To change a rover's battery, a hand must reach a pack whose end face sits 69 mm inside the body. Zero is the middle of that face's lower edge. Two M4 threaded inserts, 8 mm deep, lie at ±57 mm, 13 mm up.

The way out is a port 160 mm wide, from 2 mm below zero to 50 mm above. The closed hatch also has to press the pack home through this part: its two foam pads, 30 x 18 mm and 4 mm thick, sit at ±22 mm, 13 mm up, on a surface 85.5 mm out from the pack, and should be squeezed by 1 mm. Allow a 100 N pull to part the connector. One goes on every pack, 40 a year.

A strip bent to a hat shape gives two feet for the inserts, two legs through the port and a bar for the fingers. It stays on the pack, so there is nothing to unfold or lose.

The pads fix the reach. They are 4 mm thick and should close to 3 mm, so the bar's outer face stands 82.5 mm from the pack. That leaves 11.5 mm between bar and body side, and fingers go over the bar into the open port behind it.

The strip is 2 mm 5052, 20 mm high, so it covers the full height of the 18 mm pads. With 100 N spread along the 90 mm bar, 100 x 90/8 = 1.1 N m on 13.3 mm³ gives 84 MPa, under half the alloy's yield. Over its feet the handle is 130 mm wide and passes the port with 15 mm a side.

It is laser-cut, bent and tumbled, because bare hands pull on its edges.

The part in FreeCAD (millimetres):

```python
"""Battery handle. It stays on the pack and reaches out through the right port; the origin is the middle of the pack's underside."""

import FreeCAD as App
import Part
from FreeCAD import Vector

THIN, THIN_R = 2, 2  # body and inner pieces
PRINT_WALL = 2.5
LAP = 2
CLEAR = {2.5: 2.9, 3: 3.4, 4: 4.5, 5: 5.5}  # clearance holes
TRAY_Y = 150
BODY_Y = TRAY_Y + LAP + THIN
GRIP_T = 19
BATTERY = (150, 170, 48)  # 6S4P of 21700 cells
HANDLE_W = 90
HANDLE_H = 20
HANDLE_FOOT = 20
HANDLE_SCREW_X = 57
HANDLE_Z = 13
PAD_GAP = 3
PAD_SEAT = GRIP_T - PRINT_WALL
HANDLE_Y = BODY_Y + PAD_SEAT - PAD_GAP


def mirrored(points):
    """A half outline at x > 0, continued back along x < 0."""
    return [*points, *[(-x, *rest) for x, *rest in reversed(points)]]


def bent_section(corners, z):
    """The section of a bent sheet at height z, from its square corners (x, y, bend radius)."""
    points = [Vector(x, y, z) for x, y, _ in corners]
    bends = []
    for i, (_, _, radius) in enumerate(corners):
        p = points[i]
        back = (points[i - 1] - p).normalize()
        ahead = (points[(i + 1) % len(points)] - p).normalize()
        inward = back + ahead
        center = p + inward * radius
        middle = center - inward.normalize() * radius
        bends.append((p + back * radius, middle, p + ahead * radius))
    edges = []
    for i, (start, middle, end) in enumerate(bends):
        edges.append(Part.makeLine(bends[i - 1][2], start))
        if corners[i][2]:
            edges.append(Part.Arc(start, middle, end).toShape())
    return Part.Face(Part.Wire(edges))


foot, bar = -BATTERY[1] / 2 - THIN / 2, THIN / 2 - HANDLE_Y
half, inner, outer = THIN / 2, THIN_R, THIN_R + THIN
section = bent_section(mirrored([
    (HANDLE_W / 2 - half, bar + half, inner),
    (HANDLE_W / 2 - half, foot + half, outer),
    (HANDLE_W / 2 + HANDLE_FOOT, foot + half, 0),
    (HANDLE_W / 2 + HANDLE_FOOT, foot - half, 0),
    (HANDLE_W / 2 + half, foot - half, inner),
    (HANDLE_W / 2 + half, bar - half, outer),
]), HANDLE_Z - HANDLE_H / 2)
handle = section.extrude(Vector(0, 0, HANDLE_H))
handle = handle.makeFillet(4, [e for e in handle.Edges if abs(e.CenterOfMass.x) > HANDLE_SCREW_X and e.BoundBox.YLength > THIN / 2 and e.BoundBox.XLength < 0.01])
for x, z in mirrored([(HANDLE_SCREW_X, HANDLE_Z)]):
    handle = handle.cut(Part.makeCylinder(CLEAR[4] / 2, 2 * THIN, Vector(x, foot - THIN, z), Vector(0, 1, 0)))

result = handle
Part.show(result)
```
